- Job: foot bearing for an upright linear actuator that raises a roller carriage on a line trolley.
- Below: the flat top of a 40 mm wide cross rail, with an 8 mm slot for M8 slot nuts along its middle. This face is the datum.
- Above: the actuator's eye, 30 mm wide, 28 mm outside diameter, 10 mm bore. Its axis lies 25 mm above the rail, square to the slot and level.
- The actuator's gear case begins 45 mm above the rail and overhangs the eye on all sides.
- Load: 2000 N at the actuator's peak, mostly pushing down.
- The actuator must come off without disturbing the rail.
- Cross pin: a shoulder screw, 10 × 40 mm with an M8 thread, 60 mm long with its head. At the front one of the trolley's two feet, a deck batten stands across the pin's way, 38.5 mm in front of the rail. Behind the rail the way is free.
- Outdoors, wet. Quantity: 10 a year.

An eye between two legs on a flat base is a U, so a length of stock channel does the job: 40 × 40 mm with 4 mm walls, in 6063-T6. Only sawing and drilling remain.

The legs leave 32 mm inside, 1 mm clear on each side of the eye. They end 40 mm above the rail, 5 mm under the gear case. A 10.1 mm hole goes through both legs in one pass, so the two bores line up. At 2000 N the bearing pressure is 2000 / (2 × 10 × 4) = 25 MPa, which is low for this alloy.

The channel lies along the slot and is 80 mm long. That puts its two M8 screws 28 mm to either side of the axis. Their 14 mm heads then start 21 mm out, 7 mm clear of the eye. With the cross pin drawn, the actuator lifts out and the channel stays on the rail. At the front foot the pin must go in from the rear, head last: its 60 mm cannot be drawn in the 38.5 mm before the batten.

The model, in build123d:

```python
"""Clevis."""

import math
from typing import NamedTuple
from build123d import *

Y = Vector(0, 1, 0)
Z = Vector(0, 0, 1)
SIDES = (-1, 1)
CLEARANCE = {3: 3.4, 4: 4.5, 5: 5.5, 6: 6.6, 8: 9, 10: 11}
BAR = 40
HALF = BAR / 2
CLEVIS_LENGTH = 80
CLEVIS_WALL = 4
CLEVIS_PIN = 25
CLEVIS_SCREW = 28
CLEVIS_BOLT = 10


class Drilling(NamedTuple):
    """A hole: its mouth, the way into the metal, and what finishes it (drill, tap, ream or flat)."""

    at: Vector
    way: Vector
    d: float
    depth: float
    kind: str = "drill"
    blind: bool = False
    sink: float = 0
    pitch: float = 0
    spare: float = 3  # pitches that the drill goes past a blind thread


def plain(at, way, d, depth, kind="drill", blind=False):
    return Drilling(Vector(at), Vector(way), d, depth, kind, blind)


def clear(at, way, thread, depth, sunk=False):
    """A clearance hole; sunk, it takes an ISO 10642 head."""
    return Drilling(Vector(at), Vector(way), CLEARANCE[thread], depth, sink=round(2.24 * thread + 0.05, 1) if sunk else 0)


def core_depth(hole):
    """How deep the drill's full diameter goes."""
    return hole.depth + hole.blind * {"tap": hole.spare * hole.pitch, "ream": 1.5}.get(hole.kind, 0)


def core_size(hole):
    """The drill that comes before the tap or the reamer."""
    if hole.kind == "ream":
        return round(hole.d, 1) - (0.2 if hole.d < 13 else 0.25)
    return round((hole.d - hole.pitch) * 10 + 0.01) / 10 if hole.kind == "tap" else hole.d


def facing(at, way, along=None):
    """The place at a point with its z along a way, and its x along another."""
    return Location(Plane(origin=Vector(at), z_dir=Vector(way), x_dir=None if along is None else Vector(along)))


def polygon(points, plane=Plane.XY, corner=fillet):
    """A sketch through points; a third number rounds that corner."""
    with BuildSketch(plane) as sketch:
        Polygon(*[p[:2] for p in points], align=None)
        for u, v, size in (p for p in points if len(p) == 3):
            corner(sketch.vertices().sort_by_distance((u, v))[0], size)
    return sketch.sketch


def drill(holes):
    """Cuts holes into the piece that is being built."""
    cutters = []
    for hole in holes:
        r, core, deep = hole.d / 2, core_size(hole) / 2, core_depth(hole)
        wall = [(hole.sink / 2, -1), (hole.sink / 2, 0), (r, hole.sink / 2 - r)] if hole.sink else [(r, -1)]
        wall += [(r, hole.depth)] + [(core, hole.depth), (core, deep)] * (deep > hole.depth)
        point = core / math.tan(math.radians(59)) if hole.blind and hole.kind != "flat" else 0
        section = Wire.make_polygon([(u, 0, v) for u, v in [(0, -1), *wall, (0, deep + point)]])
        cutters.append(facing(hole.at, hole.way) * Solid.revolve(Face(section), 360, Axis.Z))
    add(cutters, mode=Mode.SUBTRACT)


CLEVIS_HOLES = [*[clear((s * CLEVIS_SCREW, 0, CLEVIS_WALL), -Z, 8, CLEVIS_WALL) for s in SIDES], plain((0, -HALF, CLEVIS_PIN), Y, CLEVIS_BOLT + 0.1, BAR)]

inner = HALF - CLEVIS_WALL
section = [(-HALF, 0), (HALF, 0), (HALF, BAR), (inner, BAR), (inner, CLEVIS_WALL), (-inner, CLEVIS_WALL), (-inner, BAR), (-HALF, BAR)]
with BuildPart() as part:
    extrude(polygon(section, Plane.YZ), CLEVIS_LENGTH / 2, both=True)
    drill(CLEVIS_HOLES)

result = part.part
```
